The outer face of a stacked track wheel takes the heads of the wheel's clamping screws. Distances run outward from the disc beneath, which is 50 mm across.
- Three M2.5 screws at radius 15, 120 degrees apart, with 90 degree heads 5.6 mm across.
- A loose spacer, 10 mm across and 4 mm long, stands on the disc beneath, at the wheel's centre. It must reach that disc.
- A fixed rail can come as near as 4 mm. Neither this part nor a screw head may touch it.
- Openings of 11 mm at radius 13.5, midway between the screws, come through the wheel and stay open.
- A rubber track at radius 25 overhangs by 2.5 mm and needs no support here.
- 4,000 a year.

With the rail 4 mm away at the nearest, a 3 mm disc leaves 1 mm, provided the screw heads lie flush. So the holes are countersunk to 5.6 mm, 1.35 deep, with 1.65 mm of wood left under each head. The disc is laser-cut from plywood and then countersunk in a jig.

The middle has to be open for the spacer, and so do the three holes further out. I join them into one opening: a 19 mm eye with three lobes 11 mm wide that reach radius 19. Blends of 3 mm radius round the points between lobes and eye, where thin plywood would split first. The eye leaves 4.5 mm round the spacer.

Outside, the disc is 45 mm across, 2.5 mm inside the track all round. Each countersink then has 4.7 mm of wood to the rim and 2.7 to the eye.

The part in build123d (millimetres):

```python
"""Drive cap."""

from math import hypot
from build123d import *

THIN = 3
M25_HOLE = 2.9
SUNK_HEAD_D = 5.6
DRIVE_D = 50
WHEEL_SCREWS = 3
CAP_STEP = 2.5  # a cap's radius is this much under the rim's
DRIVE = dict(d=DRIVE_D, screw_r=15, window_r=13.5, window_d=11, eye_d=19)
CAP_BLEND = 3
UP = (Align.CENTER, Align.CENTER, Align.MIN)
wheel = DRIVE

with BuildSketch() as opening:
    Circle(wheel["eye_d"] / 2)
    with PolarLocations(wheel["window_r"] / 2, WHEEL_SCREWS, 180 / WHEEL_SCREWS):
        SlotCenterToCenter(wheel["window_r"], wheel["window_d"])
    fillet([v for v in opening.vertices() if abs(hypot(v.X, v.Y) - wheel["eye_d"] / 2) < 0.01], CAP_BLEND)
with BuildPart() as cap:
    Cylinder(wheel["d"] / 2 - CAP_STEP, THIN, align=UP)
    extrude(opening.sketch, amount=THIN, mode=Mode.SUBTRACT)
    with Locations((0, 0, THIN)), PolarLocations(wheel["screw_r"], WHEEL_SCREWS):
        CounterSinkHole(M25_HOLE / 2, SUNK_HEAD_D / 2, counter_sink_angle=90)

result = cap.part
```
